Two hollow joints of a robot wrist turn on the same kind of bearing, and one gear design is to drive both. Datum: the face of the bearing's inner ring; z runs away from the bearing.

- Shaft: 50 mm bore to keep open, a 56 mm pilot standing 3 mm past the datum, eight M3 threads on a 63 mm circle. The gear also clamps the inner ring (70 mm bore), which stands 0.2 mm proud of the shaft's threaded face.
- Pinions, module 1, 20°, shifted +0.4: 12 teeth at 45 mm centres in one joint, 52 teeth at 65 mm in the other. Both have teeth from z 2.5 to 14. At assembly each is set in by about 0.08 mm, until the mesh has 0.004 mm of play.
- Room: 86 mm across up to z 16; beyond z 21, a 56 mm hole up to z 27.
- A seal, 55 × 63 × 5 mm, at z 16 to 21 runs on the gear.
- Peak torque 51 N·m, both directions, in grease.
- 600 a year.

Both centre distances give the same wheel: 2 × 45 - 12 = 2 × 65 - 52 = 78 teeth. The pinions' +0.4 shift keeps the 12-tooth one from being undercut; the gear takes -0.4, so the centres stay nominal.

The teeth are 10 mm wide, z 3 to 13, inside both pinions' width. At 51 N·m the tooth force is 51 / 0.039 = 1,310 N, about 310 MPa in bending. That calls for 16MnCr5, hobbed and case-hardened. The flanks are honed after hardening: its distortion is far more than the 0.004 mm of play, and the mesh would bind.

The face at z 0 is 74 mm across and presses on the inner ring from 70 mm outward. Eight M3 screws sit in counterbores that fit between the tooth roots and the collar, with 1 mm to spare at the collar.

The collar, 55 mm outside and 50 inside, reaches z 23 and is the seal's track. It is ground after hardening, together with the 56 mm pilot bore, so the seal runs true to the shaft.

The part in build123d (millimetres):

```python
"""Ring gear."""

import math
from typing import NamedTuple
from build123d import *

PITCH = {3: 0.5, 4: 0.7, 5: 0.8, 6: 1, 8: 1.25, 10: 1.5, 12: 1.75, 16: 2}  # ISO coarse threads
CLEAR = {3: 3.4, 4: 4.5, 5: 5.5, 6: 6.6, 8: 9, 10: 11}  # ISO 273 medium
DRILL_POINT = 140
LEAD_IN = 0.5
STOCK = 3  # a counterbore's cut starts 1 more than this above its face


class Holes(NamedTuple):
    """Like holes in one face; the plane's z points out of the metal."""
    face: Plane
    points: list
    d: float
    depth: float
    kind: str = "drill"  # drill, tap or ream
    sink: tuple = ()  # counterbore: diameter, depth
    fine: float = 0  # pitch of a fine thread
    drilled: float = 0  # depth of the drill before a tap or reamer, where it is not the usual one
    point: float = DRILL_POINT

    @property
    def pitch(self):
        return self.fine or PITCH[self.d]

    @property
    def pilot(self):
        """Diameter and depth of the drill."""
        if self.kind == "tap":
            return round(self.d - self.pitch + 0.01, 1), self.drilled or self.depth + 3 * self.pitch
        return (self.d - 0.2, self.drilled or self.depth + 1) if self.kind == "ream" else (self.d, self.depth)

    def places(self, lift=0):
        return [Location(self.face) * Pos(u, v, lift) for u, v in self.points]


class Gear(NamedTuple):
    module: float
    teeth: int
    shift: float
    span: tuple  # the teeth run from z to z
    backlash: float = 0.06

    @property
    def pitch_d(self):
        return self.module * self.teeth

    @property
    def tip_d(self):
        return self.module * (self.teeth + 2 + 2 * self.shift)


def up(z, x=0, y=0):
    return Plane((x, y, z), x_dir=(1, 0, 0), z_dir=(0, 0, 1))


def polar(r, degrees):
    return r * math.cos(math.radians(degrees)), r * math.sin(math.radians(degrees))


def circle(count, pcd, start=None):
    """A bolt circle; without a start angle the holes straddle the x axis."""
    return [polar(pcd / 2, (180 / count if start is None else start) + 360 * k / count) for k in range(count)]


TOOTH_THINNING = 0.03
RING_GEAR = Gear(1, 78, -0.4, (3, 13), TOOTH_THINNING)
BORE = 50  # kept open through both joints
NIP = 0.2
COLLAR_SEAL = (55, 63, 5)
GEAR_PILOT = (56, 3)
RING_GEAR_TAPS = Holes(up(-NIP), circle(8, 63), 3, 8, "tap")
COLLAR_L = 23
RING_GEAR_BLANK = [(GEAR_PILOT[0], 0, LEAD_IN), (74, 0), (74, RING_GEAR.span[0]), (RING_GEAR.tip_d, RING_GEAR.span[0]), (RING_GEAR.tip_d, RING_GEAR.span[1], LEAD_IN), (COLLAR_SEAL[0], RING_GEAR.span[1]), (COLLAR_SEAL[0], COLLAR_L, 1),
                   (BORE, COLLAR_L, 1), (BORE, GEAR_PILOT[1] + 0.5), (GEAR_PILOT[0], GEAR_PILOT[1] + 0.5)]
RING_GEAR_HOLES = Holes(up(RING_GEAR.span[1]), RING_GEAR_TAPS.points, CLEAR[3], RING_GEAR.span[1] + 1, sink=(6, 3.5))


def rounded(corners):
    """A sketch through corners (u, v) or (u, v, radius)."""
    with BuildSketch() as sketch:
        with BuildLine():
            Polyline(*[c[:2] for c in corners], close=True)
        make_face()
        for u, v, *radius in corners:
            if radius:
                fillet(sketch.vertices().sort_by_distance((u, v, 0))[0], radius[0])
    return sketch.sketch


def chamfered(profile):
    """The corners (r, z) of a closed turned profile whose points are (d, z) or (d, z, chamfer)."""
    points, out = [Vector(p[0] / 2, p[1]) for p in profile], []
    for k, p in enumerate(profile):
        ways = [(points[(k + step) % len(points)] - points[k]).normalized() * p[2] for step in (-1, 1)] if len(p) > 2 else [Vector()]
        out += [(round((points[k] + way).X, 4), round((points[k] + way).Y, 4)) for way in ways]
    return out


def turned(profile):
    """The solid of a closed profile about z."""
    with BuildPart() as part:
        revolve(Plane.XZ * rounded(chamfered(profile)), Axis.Z)
    return part.part


def drill(*sets):
    for holes in sets:
        d, depth = holes.pilot
        mouth, floor = holes.sink or (holes.d, 0)
        profile = [(0, STOCK + 1), (mouth, STOCK + 1), (mouth, -floor), (holes.d, -floor), (holes.d, -holes.depth), (d, -holes.depth), (d, -depth), (0, -depth - d / 2 / math.tan(math.radians(holes.point / 2)))]
        if not holes.sink:
            profile[:3] = [(0, 0.1), (mouth, 0.1)]
        with Locations(*holes.places()):
            add(turned(list(dict.fromkeys(profile))), mode=Mode.SUBTRACT)


def flank(module, teeth, shift, backlash, addendum=1):
    """One involute flank from root to tip, as (radius, angle from the tooth's middle)."""
    alpha, r = math.radians(20), module * teeth / 2
    base, root, tip = r * math.cos(alpha), r + module * (shift - 1.25), r + module * (shift + addendum)
    half = (module * (math.pi / 2 + 2 * shift * math.tan(alpha)) - backlash) / (2 * r) + math.tan(alpha) - alpha
    low = max(base, root)
    radii = [low + (tip - low) * (k / 3) ** 1.3 for k in range(4)]
    return [(root, half)] * (root < base) + [(q, half - math.tan(a := math.acos(min(base / q, 1))) + a) for q in radii]


def cut_teeth(gear):
    """Cuts the gaps of a spur gear into its blank; a tooth stands on +x."""
    side, step = flank(gear.module, gear.teeth, gear.shift, gear.backlash), math.tau / gear.teeth
    left, right = ([(q * math.cos(t), q * math.sin(t)) for q, a in side for t in [turn(a)]] for turn in (lambda a: a, lambda a: step - a))
    with BuildSketch(up(gear.span[0])) as gaps:
        with BuildLine() as gap:
            for points in (left, right):
                Spline(*points[-4:])
                if len(points) > 4:
                    Line(*points[:2])
            Line(left[0], right[0])
            Polyline(left[-1], polar(gear.tip_d / 2 + gear.module, 180 / gear.teeth), right[-1])
        with PolarLocations(0, gear.teeth):
            add(Face(gap.wire()))
    extrude(gaps.sketch, gear.span[1] - gear.span[0], dir=(0, 0, 1), mode=Mode.SUBTRACT)


def lift(z):
    return Pos(0, 0, z)


with BuildPart() as part:
    add(turned(RING_GEAR_BLANK))
    drill(RING_GEAR_HOLES)
    cut_teeth(RING_GEAR)

result = part.part
```
